A gear rack drives a saddle along a welded steel box beam. This part gives one length of rack a true seat on the beam, whose top may be 2 mm out of straight after welding.

Datum: the rack's screw line at mid-length, on the beam's top.
- Rack: 1,250 mm long, its underside 21 mm above the beam and its back face 9 mm behind the screw line. The next length butts against it.
- Ten M8 screws at 125 mm pitch reach 15 mm below the rack. Two 8 mm dowels stand 750 mm apart on the same line.
- Peak load: 14.5 kN along the rack, and about 5.5 kN pressing it backwards.
- Free width on the beam: 65 mm to each side of the screw line.
- Oil mist and dust. Yearly need: 24.

The beam can't be trusted as a seat, so the pad brings its own machining stock. It starts as 60 × 25 mm flat bar in S235, which welds to the beam, sawn to the rack's 1,250 mm. After welding, the seat is milled and ground 4 mm down to 21 mm, twice the possible error.

The cut stops 9 mm behind the screw line. What remains is a shoulder 4 mm high and 21 mm wide. The rack's back is pushed against it, which aligns the rack and takes the 5.5 kN directly.

Ten M8 threads go through the 21 mm, more than the screws' 15 mm. The dowel holes are reamed together with the rack once it is aligned. If the two dowels took the whole 14.5 kN, each would see 14,500 / 2 / 50.3 = 144 MPa in shear, which even an unhardened pin bears.

The part in build123d (millimetres):

```python
"""Rack pad."""

from build123d import *

RIGHT = (1, 0, 0)
REAR = (0, 1, 0)
UP = (0, 0, 1)
PLATE_T = 25
SEAT_STOCK = 4
SEAT_T = PLATE_T - SEAT_STOCK
PIN_D = 8
RACK_W = 26
RACK_PITCH = 125
RACK_PIN_PITCH = 750
RACK_HOLE_X = 17
X_RACK = (20, 2, 1250)
PAD_W = 60
PAD_T = SEAT_T
RACK_PAD_L = X_RACK[2]
RACK_PAD_RUN = (X_RACK[0] // 2, 1, RACK_PAD_L)


def at(x=0, y=0, z=0, up=UP, along=None):
    """A place whose own z points along up and whose own x points along along."""
    return Location(Plane((x, y, z), x_dir=along or (REAR if abs(up[0]) == 1 else RIGHT), z_dir=up))


def row(count, pitch, middle=0):
    return [middle + (k - (count - 1) / 2) * pitch for k in range(count)]


def on(z, points):
    return [(x, y, z) for x, y in points]


def rack_holes(run, x):
    """Where the screws and the dowels of a run of rack stand."""
    screws, *lengths = run
    return [(x, y) for y in row(screws, RACK_PITCH)], [(x, y) for middle in row(*lengths) for y in row(2, RACK_PIN_PITCH, middle)]


RACK_SEATS = [(-PAD_W, RACK_W - RACK_HOLE_X)]


def block(x0, x1, y0, y1, z0, z1, mode=Mode.ADD):
    with Locations(((x0 + x1) / 2, (y0 + y1) / 2, (z0 + z1) / 2)):
        Box(abs(x1 - x0), abs(y1 - y0), abs(z1 - z0), mode=mode)


def holes(d, depth, mouths, face=UP):
    """Holes that start at mouths, on a face that looks along face."""
    with Locations(*[at(*m, up=face) for m in mouths]):
        Cylinder(d / 2, depth, align=(Align.CENTER, Align.CENTER, Align.MAX), mode=Mode.SUBTRACT)


def rectangle(w, h, r=0, x=0, y=0):
    with BuildSketch(mode=Mode.PRIVATE) as sketch:
        with Locations((x, y)):
            RectangleRounded(w, h, r) if r else Rectangle(w, h)
    return sketch.sketch


def seated_bar(w, length, t, seats, y=0):
    """A flat bar along y, cut down to t at its seats."""
    extrude(rectangle(w, length, y=y), t + SEAT_STOCK)
    for x0, x1 in seats:
        block(x0, x1, y - length / 2, y + length / 2, t, t + SEAT_STOCK, Mode.SUBTRACT)


with BuildPart() as part:
    screws, pins = rack_holes(RACK_PAD_RUN, 0)
    seated_bar(PAD_W, RACK_PAD_L, PAD_T, RACK_SEATS)
    holes(8, PAD_T, on(PAD_T, screws))
    holes(PIN_D, PAD_T, on(PAD_T, pins))

result = part.part
```
